Gas circulates through a glovebox at 32 m³/h or more, and at three places this part leads it through the 3 mm stainless wall, with a filter on its inner end and a pipe or hose on its outer one. Measured from the wall's outer face, an ISO 2861 size 40 flange (55 mm outside, recess 41.2 x 2.5 mm) must face outward at 48 mm, and inside, a cartridge with an M40 x 1.5 internal thread is screwed on by hand until its flat gasket, 40 x 34 x 2.5 mm, meets a seat at 32 mm. The wall has a hole of 40.1 to 40.2 mm, the joint to it must be gas-tight at 20 mbar, and the pipes are 40 mm outside with a 36 mm bore; 900 are needed a year.

One turned piece carries both connections, so the only weld is the one to the wall. It is made from hollow bar of stainless 304, which welds to the wall: first the filter's thread, then the flange face.

The body is 40 mm outside, to fit the hole and to take the M40 thread directly. The bore is 34 mm, not the pipe's 36. The thread cuts about 0.9 mm deep, which leaves 2 mm of wall; with a 36 mm bore only 1 mm would remain. At 32 m³/h the gas passes the 908 mm² bore at about 10 m/s.

The thread is 20 mm long and ends 9 mm from the wall's inner face, clear of the weld. The inner end is cut square as the gasket's seat, with a 1 mm chamfer that helps the cartridge to start. Overall the port is 80 mm long.

The model, in build123d:

```python
"""Filter port. KF40 outside, M40 x 1.5 inside for the filter.
The flange's face is on z = 0 and looks to +z; the wall's outer face lies at z = -48.05."""

from math import radians, tan
from build123d import *

FILTER_PORT_L = 50
FILTER_SEAT = 32
FILTER_BORE = 34
PIPE_D = 40
PIPE_BORE = 36
KF = {40: (55, 41.2, PIPE_D, PIPE_BORE), 25: (40, 26.2, 28, 24), 50: (75, 52.2, 52, 48)}  # ISO 2861: outside, recess, tube, bore


def outline(points):
    """A sketch through corners (x, y) or (x, y, radius); a negative radius is a chamfer."""
    with BuildSketch() as sketch:
        with BuildLine():
            Polyline(*[p[:2] for p in points], close=True)
        make_face()
        for p in points:
            if len(p) > 2 and p[2]:
                (fillet if p[2] > 0 else chamfer)(sketch.vertices().sort_by_distance((p[0], p[1], 0))[0], abs(p[2]))
    return sketch.sketch


def turned(profile, on=Location(), mode=Mode.ADD):
    """A profile of (r, z) revolved about z of a place."""
    revolve(on * (Plane.XZ * outline(profile)), Axis(on.position, Plane(on).z_dir), mode=mode)


def kf_profile(size, length, bore=None):
    """ISO 2861 small flange: its face on z = 0, its neck running to -length."""
    outside, recess, tube, clear = KF[size]
    inner, back = (clear if bore is None else bore) / 2, 3 + (outside - tube) / 2 * tan(radians(15))
    return [(inner, -KF_RECESS), (recess / 2, -KF_RECESS), (recess / 2, 0), (outside / 2, 0), (outside / 2, -3), (tube / 2, -back), (tube / 2, -length), (inner, -length)]


KF_GAP, KF_RECESS = 3.9, 2.5  # the centring ring's web, and the seat of its lip

with BuildPart() as part:
    turned(kf_profile(40, FILTER_PORT_L + FILTER_SEAT - KF_GAP / 2, FILTER_BORE))
    chamfer(part.edges().group_by(Axis.Z)[0].sort_by(SortBy.RADIUS)[-1], 1)

result = part.part
```
